Please close the open collar of our robot's torso with a visible, painted funnel round the neck. 200 a year.

Datum: the neck's axis, at the height where the collar's rim plane crosses it. The rim tilts 9 degrees, lower in front. The collar's outside measures, at 81 below: 90 to each side, 98 to the front, 69 to the back; at 9 above: 124, 130 and 103. Its rim has a 3.5 mm radius on the outer edge, then a flat that begins 4.1 mm in from the outside at the front and 5.2 at the back, and ends 9 mm in; further in it is open.

The neck is 114 mm across at its foot, 71 below, and comes down with the head after your piece is in. It mustn't touch, and its foot must not show. A 52 mm loudspeaker faces up, 56 ahead of the axis and 113 below, and has to be heard. A 9.7 mm microphone also needs a place, away from the speaker's middle.

The funnel widens all the way up, so it strips easily from a forming tool. I form it upside down in ABS, with a wall of about 2.2 mm, and rout the openings.

Its inside follows the collar 12 mm in from the outside. The wall's outer face is then 9.8 mm in and drops into the collar with 0.8 mm to spare. A flange lies on the tilted rim, starts 3.5 mm in, and is bonded there. Its inner edge is rounded. Its outer edge overhangs the rim's rounding, by 0.7 mm at the front and 2 mm at the back, measured along the rim (distances in from the outside are square to the collar's leaning wall); the adhesive must fill the gap below it, which is up to 0.8 mm.

The floor is 61 mm below the datum, so the neck's foot dips 10 mm through it and stays hidden. The neck's hole is 116 mm, 1 mm clear all round.

Five 8 mm holes in a row, 72 mm ahead of the axis, let the speaker's sound out. The microphone's 9.8 mm hole is 52 mm to the left and 54 ahead, outside the speaker's frame. A 5 mm radius joins floor and wall, which helps the forming and the cleaning cloth.

The part in CadQuery (millimetres):

```python
"""Collar lining, upright, in the robot's coordinates: the brief's datum is at (0, 32, 1461), -y is the front and +x the robot's left."""

import math
import cadquery as cq

MAST_Y = 32
COLLAR = ((1340, 75, -52, 86, 2), (1380, 90, -66, 101, 2), (1470, 124, -98, 135, 2), (1520, 143, -116, 154, 2))
RIM_Z, RIM_TILT, RIM_W, RIM_R, RIM_BOND = 1461, 9, 12, 3.5, 0.17
LINING_FLOOR, LINING_T, LINING_HOLE, SOUND_D, SOUND_HOLES = 1400, 2.2, 116, 8, [(x, -40) for x in (-28, -14, 0, 14, 28)]  # floor and holes
MIC_AT, MIC_HOLE = (52, -22), 9.8


def row_at(rows, z):
    """The row at z, on curves that pass through the given rows and never overshoot them."""
    k = min(max(sum(r[0] <= z for r in rows) - 1, 0), len(rows) - 2)
    h = rows[k + 1][0] - rows[k][0]
    t, out = (z - rows[k][0]) / h, []
    for i in range(1, len(rows[0])):
        before, rate, after = ((rows[j + 1][i] - rows[j][i]) / (rows[j + 1][0] - rows[j][0]) for j in (max(k - 1, 0), k, min(k + 1, len(rows) - 2)))
        p, q = (2 * rate * other / (rate + other) if rate * other > 0 else 0 for other in (before, after))
        out.append((1 + 2 * t) * (1 - t) ** 2 * rows[k][i] + t * (1 - t) ** 2 * h * p + t * t * (3 - 2 * t) * rows[k + 1][i] + t * t * (t - 1) * h * q)
    return out


def oval(turn, fullness):
    c, s = math.cos(turn), math.sin(turn)
    r = (abs(c) ** fullness + abs(s) ** fullness) ** (-1 / fullness)
    return r * c, r * s


def skin_point(rows, z, turn):
    half, front, back, fullness = row_at(rows, z)
    u, v = oval(turn, fullness)
    return cq.Vector(half * u, (front + back) / 2 + (back - front) / 2 * v, z)


def normal(rows, z, turn):
    around = skin_point(rows, z, turn + 1e-3) - skin_point(rows, z, turn - 1e-3)
    upward = skin_point(rows, z + 0.05, turn) - skin_point(rows, z - 0.05, turn)
    return around.cross(upward).normalized()


def ring(points):
    return cq.Wire.assembleEdges([cq.Edge.makeSpline(points, periodic=True, parameters=list(range(len(points) + 1)))])


def beneath(rows, z, depth):
    """The points at height z that lie so deep under the skin."""
    found = []
    for turn in (math.tau * (k / 28 + 0.25) for k in range(28)):
        level = z
        for _ in range(8):
            level = min(max(z + depth * normal(rows, level, turn).z, rows[0][0]), rows[-1][0])
        p = skin_point(rows, level, turn) - normal(rows, level, turn) * depth
        found.append(cq.Vector(p.x, p.y, z))
    return found


def body(rows, wall, sections):
    """A smooth upright solid through the rows, less a wall all round; its ends are cut square."""
    run = [0]
    for a, b in zip(rows, rows[1:]):
        run.append(run[-1] + math.hypot(b[0] - a[0], b[1] - a[1]))
    heights = [(s, r[0]) for s, r in zip(run, rows)]
    levels = [row_at(heights, run[-1] * k / (sections - 1))[0] for k in range(sections)]
    return cq.Workplane(obj=cq.Solid.makeLoft([ring(beneath(rows, z, wall)) for z in levels]))


RIM = cq.Plane((0, MAST_Y, RIM_Z), (1, 0, 0), (0, 0, 1)).rotated((RIM_TILT, 0, 0))


def below_rim(offset=0.0):
    """The space under the rim's plane, raised by the offset."""
    return cq.Workplane(RIM).workplane(offset=offset).rect(400, 400).extrude(-200)


def rim_face(inset):
    return body(COLLAR, inset, 8).intersect(below_rim()).faces(">Z").val()


def funnel(grow=0.0):
    """The hollow of the collar, grown outward."""
    above_floor = cq.Workplane("XY", origin=(0, 0, LINING_FLOOR - grow)).rect(400, 400).extrude(200)
    return body(COLLAR, RIM_W - grow, 8).intersect(above_floor).faces("<Z").edges().fillet(5 + grow)


def lining_flange():
    face = rim_face(RIM_R).moved(cq.Location(RIM.zDir * RIM_BOND))
    return cq.Workplane(obj=cq.Solid.extrudeLinear(face, RIM.zDir * 10))


lining = (
    funnel(LINING_T)
    .union(lining_flange())
    .intersect(below_rim(RIM_BOND + LINING_T))
    .cut(funnel())
)

top = lining.faces("%PLANE").faces(cq.selectors.DirectionMinMaxSelector(RIM.zDir, True)).val()
lining = lining.newObject(top.innerWires()).edges().fillet(LINING_T)

holes = (
    cq.Workplane("XY", origin=(0, 0, LINING_FLOOR))
    .pushPoints([(0, MAST_Y)])
    .circle(LINING_HOLE / 2)
    .pushPoints(SOUND_HOLES)
    .circle(SOUND_D / 2)
    .pushPoints([MIC_AT])
    .circle(MIC_HOLE / 2)
    .extrude(LINING_T + 1, both=True)
)

result = lining.cut(holes)
```
